This is the top of the robot's head. It closes the body above the front shell and holds the touchscreen's frame.

All sizes are from the robot's centre and the floor, y forward. The screen's frame is 206 x 140 mm and 8.5 mm deep. Its face is centred at y = 164, z = 885, tilted 44 degrees from level toward a person in front. It is held from behind by four M3 x 14 screws at ±91.5 and ±35 mm from its centre, with 5 mm deep threads in the frame. The screen's electronics, 120 x 60 mm, stick out behind it.

The front shell has a notch 232 mm wide, from z = 827 to its top edge at 886. The side panels begin 170.5 mm from the middle and end in front at y = 95. Behind is a sheet wall with its face at y = 88, where M4 x 8 screws come through at x = ±60, z = 890. Under the cap lies a plate with its top at z = 868, and the screw heads on it reach z = 871. Fingers press the screen with up to 50 N. It is seen from close by. 50 a year.

The cap joins a curved skin, a tilted screen pocket and a bolting face, with undercuts between them. At 50 a year that suits laser-sintered PA12, filled and painted to match the shells. At 381 mm wide, it is laid diagonally for printing.

The skin is 3 mm thick and keeps a 0.6 mm seam to the notch. A groove carries the front shell's seam on over the top. The screen's frame sits in a pocket with 0.3 mm all round. Under it is a floor 9.5 mm thick, so an M3 x 14 screw enters the frame by 4.5 mm. The screw holes are 3.8 mm wide, to forgive the printing's scatter. A 140 x 76 mm window lets the electronics and the cable through.

At the back, a bar 11 mm thick takes two heat-set M4 inserts. A 50 N press at the lower edge of the picture tips the cap about the bar's lower edge, 13 mm below the screws, and pulls each insert with about 180 N.

CAD program (FreeCAD, mm):

```python
"""Head cap. Built across the corner of the printer's bed."""

import math
import FreeCAD as App
import Part
from FreeCAD import Vector

SKIN = [(170, 244, 244, 244, 2, 2), (200, 233, 233, 233, 2, 2), (230, 224, 224, 224, 2, 2), (270, 215, 215, 218, 2.05, 2.1),
        (320, 206, 207, 215, 2.15, 2.25), (400, 195, 200, 212, 2.35, 2.45), (480, 189, 197, 211, 2.5, 2.6), (580, 186, 196, 211, 2.6, 2.6),
        (700, 188, 199, 211, 2.7, 2.6), (800, 193, 205, 211, 2.75, 2.6), (900, 199, 213, 211, 2.8, 2.6), (960, 203, 218, 211, 2.8, 2.6)]
NOSE, NOSE_Z, NOSE_BLEND = 7, (720, 800), (38, 20)  # the head swells round the screen; its sides blend in between these angles from the front
WALL = 3
SEAM = 0.6
FRONT_SEAM = 95
SHELL_TOP = 886
EAR_X = 170.5
CROWN_Z, CROWN_R, CROWN_TILT = 922, 660, 6
NOTCH_W = 232
NOTCH_Z = 827
SCREEN_AT, SCREEN_TILT, BEZEL_W, BEZEL_H, BEZEL_T, POD_RIM, POD_T = (0, 164, 885), 44, 206, 140, 8.5, 6, 18
BROW_BOW = 6
CHIN_BOW = 14
DISPLAY_W = 165
HEAD_Z = 865
SHEET_T = 2
BIN_Y = 86
CAP_SCREWS = [(-60, 890), (60, 890)]


def polar(r, angle):
    return (r * math.cos(math.radians(angle)), r * math.sin(math.radians(angle)))


def grid(dx, dy, at=(0, 0)):
    return [(at[0] + i * dx / 2, at[1] + j * dy / 2) for i in (-1, 1) for j in (-1, 1)]


def block(x0, x1, y0, y1, z0, z1):
    return Part.makeBox(x1 - x0, y1 - y0, z1 - z0, Vector(x0, y0, z0))


def skin_row(z):
    """The sizes of the skin at height z, on a smooth curve through the rows."""
    k = min(max(sum(r[0] <= z for r in SKIN) - 1, 0), len(SKIN) - 2)
    a, b, before, after = SKIN[k], SKIN[k + 1], SKIN[max(k - 1, 0)], SKIN[min(k + 2, len(SKIN) - 1)]
    h = b[0] - a[0]
    t = (z - a[0]) / h
    return [(1 + 2 * t) * (1 - t) ** 2 * a[i] + t * (1 - t) ** 2 * h * (b[i] - before[i]) / (b[0] - before[0])
            + t * t * (3 - 2 * t) * b[i] + t * t * (t - 1) * h * (after[i] - a[i]) / (after[0] - a[0]) for i in range(1, 6)]


def blend(value, start, end):
    """Rises smoothly from 0 at start to 1 at end."""
    t = min(max((value - start) / (end - start), 0), 1)
    return t * t * (3 - 2 * t)


def skin_point(z, angle, inset=0):
    """The point at height z and at an angle from +x that lies inset under the skin."""
    def radius(z, angle):
        half, front, rear, n_front, n_rear = skin_row(z)
        c, s = polar(1, angle)
        reach, n = (front, n_front) if s > 0 else (rear, n_rear)
        return (abs(c / half) ** n + abs(s / reach) ** n) ** (-1 / n) + NOSE * blend(z, *NOSE_Z) * blend(abs(angle % 360 - 90), *NOSE_BLEND)
    r = radius(z, angle)
    rise, swing = (radius(z + 1, angle) - radius(z - 1, angle)) / 2, (radius(z, angle + 0.5) - radius(z, angle - 0.5)) / math.radians(r)
    return Vector(*polar(r - inset * math.sqrt(1 + rise ** 2 + swing ** 2), angle), z)


def skin_ring(z, inset, start=-90):
    curve = Part.BSplineCurve()
    curve.interpolate(Points=[skin_point(z, start + 10 * k, inset) for k in range(36)], PeriodicFlag=True,
                      Parameters=[float(k) for k in range(37)])
    return Part.Wire([curve.toShape()])


def skin(inset=0, start=-90):
    """The whole body as one solid, inset under the skin; its sections start at the given angle."""
    rings = [skin_ring(SKIN[0][0] + k * (SKIN[-1][0] - SKIN[0][0]) / 20, inset, start) for k in range(21)]
    return Part.makeLoft(rings, True, False, False, 8)


def crown(inset=0):
    """All that lies under the arched top of the head, which falls toward the front."""
    place = App.Placement(Vector(0, FRONT_SEAM, CROWN_Z), App.Rotation(Vector(1, 0, 0), -CROWN_TILT))
    return Part.makeCylinder(CROWN_R - inset, 900, Vector(0, -400, -CROWN_R), Vector(0, 1, 0)).transformed(place.toMatrix())


def front_opening(y, inset=0):
    """The notch for the screen, as a solid that runs forward from y."""
    x, top = NOTCH_W / 2 - inset, SHELL_TOP + inset
    points = [(-260, 960), (-260, top), (-x, top), (-x, NOTCH_Z + inset), (x, NOTCH_Z + inset), (x, top), (260, top), (260, 960), (-260, 960)]
    opening = Part.Face(Part.makePolygon([Vector(px, y, pz) for px, pz in points])).extrude(Vector(0, 150, 0))
    at = lambda half, z: [e for e in opening.Edges if abs(abs(e.CenterOfMass.x) - half) + abs(e.CenterOfMass.z - z) < 0.01]
    opening = opening.makeFillet(16 + inset, at(x, top))
    opening = opening.makeFillet(22 - inset, at(x, NOTCH_Z + inset))
    return opening


def bezel_outline(z, grow=0):
    """The screen's rounded outline at height z, bowed at the top and the bottom."""
    x, y, r = BEZEL_W / 2 + grow, BEZEL_H / 2 + grow, 16 + grow

    def bowed_end(bow, way):
        """The bow and its two rounded corners; way is 1 at the top and -1 at the bottom."""
        bow_r = (x ** 2 + bow ** 2) / (2 * bow)
        rise = math.sqrt((bow_r - r) ** 2 - (x - r) ** 2)
        corner_y = y - bow_r + rise
        half_angle = math.atan2(rise, x - r) / 2
        mid_x, mid_y = x - r + r * math.cos(half_angle), corner_y + r * math.sin(half_angle)
        scale = bow_r / (bow_r - r)
        touch_x, touch_y = (x - r) * scale, y - bow_r + rise * scale
        p = [Vector(way * px, way * py, z) for px, py in [(x, corner_y), (mid_x, mid_y), (touch_x, touch_y), (0, y),
                                                         (-touch_x, touch_y), (-mid_x, mid_y), (-x, corner_y)]]
        return [Part.Arc(*p[k:k + 3]).toShape() for k in (0, 2, 4)], p[0], p[-1]

    chin, chin_start, chin_end = bowed_end(CHIN_BOW, 1)
    brow, brow_start, brow_end = bowed_end(BROW_BOW, -1)
    sides = [Part.LineSegment(chin_end, brow_start).toShape(), Part.LineSegment(brow_end, chin_start).toShape()]
    return Part.Face(Part.Wire(chin + sides[:1] + brow + sides[1:]))


def insert_hole(d=4):
    """The room for a heat-set insert under z = 0, and for the screw's tip beyond it."""
    return Part.makeCylinder((d + 1) / 2, 2 * d + 1, Vector(0, 0, 0), Vector(0, 0, -1))


SCREEN = App.Placement(Vector(*SCREEN_AT), App.Rotation(Vector(1, 0, 0), -SCREEN_TILT))
BEZEL_SCREWS = grid(DISPLAY_W + 18, 70)
CAP_TURN = App.Placement(Vector(0, 0, 0), App.Rotation(Vector(0, 0, 1), 45))
LINER_FRONT = BIN_Y + SHEET_T
CAP_SEATS = [App.Placement(Vector(x, LINER_FRONT, z), App.Rotation(Vector(0, 0, 1), Vector(0, -1, 0))) for x, z in CAP_SCREWS]

room = front_opening(FRONT_SEAM + SEAM, SEAM)
dome = skin().common(block(-250, 250, 60, 250, 800, 950)).common(crown())
dome = dome.makeFillet(4, [e for e in dome.Edges if e.CenterOfMass.z > 880 and e.CenterOfMass.y > 100])

cap = dome.common(room)
cap = cap.fuse(block(-EAR_X + 1, EAR_X - 1, LINER_FRONT, FRONT_SEAM + 4, HEAD_Z + 12, 950).common(crown())).removeSplitter()
well = bezel_outline(-POD_T, POD_RIM - 1).extrude(Vector(0, 0, 90)).transformed(SCREEN.toMatrix())
hollow = skin(WALL).common(crown(WALL)).common(block(-250, 250, FRONT_SEAM + 4, 250, NOTCH_Z - 10, 950))
cap = cap.cut(hollow.cut(well))
cap = cap.cut(block(-EAR_X, EAR_X, 0, FRONT_SEAM + 5, NOTCH_Z - 10, HEAD_Z + 12))
cap = cap.cut(block(-250, 250, FRONT_SEAM - SEAM, FRONT_SEAM + SEAM, SHELL_TOP, 950).cut(crown(1)))  # the front seam runs on over the top

pod = bezel_outline(-POD_T, POD_RIM).extrude(Vector(0, 0, POD_T - 1))
pod = pod.makeFillet(2.5, [e for e in pod.Edges if e.CenterOfMass.z > -1.01])
pod = pod.transformed(SCREEN.toMatrix()).common(front_opening(LINER_FRONT, SEAM)).common(skin(0.2))
cap = cap.fuse(pod).removeSplitter()

screen_cuts = [bezel_outline(-BEZEL_T, 0.3).extrude(Vector(0, 0, 90)), block(-70, 70, -38, 38, -40, 0)]
screen_cuts += [Part.makeCylinder(1.9, 40, Vector(x, y, -40)) for x, y in BEZEL_SCREWS]  # coarse, for the printer's scatter
for tool in screen_cuts:
    cap = cap.cut(tool.transformed(SCREEN.toMatrix()))
for seat in CAP_SEATS:
    cap = cap.cut(insert_hole().transformed(seat.toMatrix()))

result = cap.transformed(CAP_TURN.toMatrix())
Part.show(result)
```
